A counter robot stands on a hollow airliner whose front is a bin for cigarette lighters. This part closes the bin's front, and everyone must see through it.

- Datum: counter z 0, on the robot's upright axis; y runs back. Millimetres.
- Flush with the hull: an ellipsoid, half-axes 134 (x), 173 (y), 99 (z), centre (0, −48, 81).
- Hull edge, seen from the side: level at z 30 back to y −158, then sloping to y −116 at z 118; corner radius 22.
- Inside that edge the hull has a lip, from 1.5 to 3 under the skin. It reaches 6 beyond the edge below and 14 at the sides, with a gap 16.4 wide at the middle of the bottom.
- Top rim: z 118 at y −116, rising to z 134 at y −192. Above z 108, keep outside an upright oval 244 × 266 about y −59.
- Load: 5 N of lighters, dropped in by hand.
- Quantity: 1,000 a year.

Lighters are dropped against a wall that must stay clear, so I choose polycarbonate, moulded in a polished tool and drawn forward. One piece spans both sides and leaves no seam across the view.

The wall is 3 mm, like the hull's. Over the hull's lip only the outer 1.47 mm remains, so the outside stays flush and there is a bonding face 6 mm wide below and 14 mm at the sides. The edge stands 0.1 mm clear of the hull's.

At the bottom the lip has a gap. There I keep the full wall over a width of 16 mm. This key centres the nose between the hull halves, and gives the melt a thick entry; a gate into the 1.47 mm lap would have to fill the whole nose through half the wall. The top edge is cut to the given rim and oval, so the opening runs on without a step.

The part in CadQuery (millimetres):

```python
"""Nose."""

import math
import cadquery as cq

STAND_WALL = 3
SEAM = 0.1  # play in lips, rebates and bonded seats
FAR = 500  # past everything
DECK_Z = 106
HULL_AXES = (134, 173, 99)
HULL_Y = -48
HULL_Z = 81
COCKPIT_A, COCKPIT_B, COCKPIT_Y, RIM_LAND = 122, 133, -59, 2
NOSE_TOP_Y, NOSE_LOW_Y, NOSE_LOW_Z, NOSE_CORNER = -116, -158, 30, 22
NOSE_LAP, NOSE_SIDE_LAP = 6, 14  # the hull's white lip behind the clear nose: below, and up the sides
NOSE_LEAN = (NOSE_TOP_Y - NOSE_LOW_Y) / (DECK_Z + 12 - NOSE_LOW_Z)
NOSE_KEY_W = 16  # at its lowest the nose keeps its full wall, for the gate; that keys it in the hull's lip too
FRONT = (0, -1, 0)


def ellipsoid(axes, at, inset=0):
    """The ball's poles and seam lie where no cut meets them."""
    a, b, c = (v - inset for v in axes)
    ball = cq.Solid.makeSphere(1, angleDegrees1=-90).moved(cq.Location((0, 0, 0), (0, 1, 0), 90))
    stretch = cq.Matrix([[a, 0, 0, at[0]], [0, b, 0, at[1]], [0, 0, c, at[2]], [0, 0, 0, 1]])
    return cq.Workplane(obj=ball.transformGeometry(stretch))


def cockpit(z0, z1):
    """The upright oval of the cockpit."""
    return (
        cq.Workplane(cq.Plane((0, COCKPIT_Y, z0), FRONT, (0, 0, 1)))
        .ellipse(COCKPIT_B, COCKPIT_A)
        .workplane(offset=z1 - z0)
        .ellipse(COCKPIT_B, COCKPIT_A)
        .loft(ruled=True)
    )


def over_rim():
    """All above the cockpit's rim."""
    a, b = COCKPIT_A + RIM_LAND, COCKPIT_B + RIM_LAND
    rim = [(y, HULL_Z + HULL_AXES[2] * math.sqrt(1 - (a / HULL_AXES[0]) ** 2 * (1 - ((y - COCKPIT_Y) / b) ** 2) - ((y - HULL_Y) / HULL_AXES[1]) ** 2)) for y in range(-221, 80, 20)]
    return (
        cq.Workplane("YZ")
        .spline(rim)
        .lineTo(rim[-1][0], 220)
        .lineTo(rim[0][0], 220)
        .close()
        .extrude(160, both=True)
    )


def nose_zone(grow=0, ahead=0):
    """Where the hull gives way to the clear nose; ahead brings its slanted edge forward."""
    low, high = [(NOSE_LOW_Y + NOSE_LEAN * (z - NOSE_LOW_Z) + (grow - ahead) * math.hypot(1, NOSE_LEAN), z) for z in (NOSE_LOW_Z - grow, 200)]
    return (
        cq.Workplane("YZ")
        .workplane(offset=-160)
        .polyline([(-260, low[1]), low, high, (-260, high[1])])
        .close()
        .extrude(320)
        .edges(cq.selectors.NearestToPointSelector((0, low[0], low[1])))
        .fillet(NOSE_CORNER + grow)
    )


def nose_opening(grow=0):
    """All ahead of the hull's lip."""
    return nose_zone(grow - NOSE_LAP, NOSE_SIDE_LAP - NOSE_LAP)


def nose_key():
    return cq.Workplane("XY").box(NOSE_KEY_W, 2 * FAR, NOSE_LOW_Z + 2 * NOSE_LAP, centered=(True, True, False))


def nose_ball(inset):
    return ellipsoid(HULL_AXES, (0, HULL_Y, HULL_Z), inset)


nose = (
    nose_zone(-SEAM)
    .intersect(nose_ball(0))
    .cut(nose_ball(STAND_WALL))
    .cut(nose_ball(STAND_WALL / 2 - 0.03).cut(nose_opening(-2 * SEAM)).cut(nose_key()))  # laps over the hull's lip
    .cut(over_rim())
    .cut(cockpit(DECK_Z + 2, 200))
)

result = nose
```
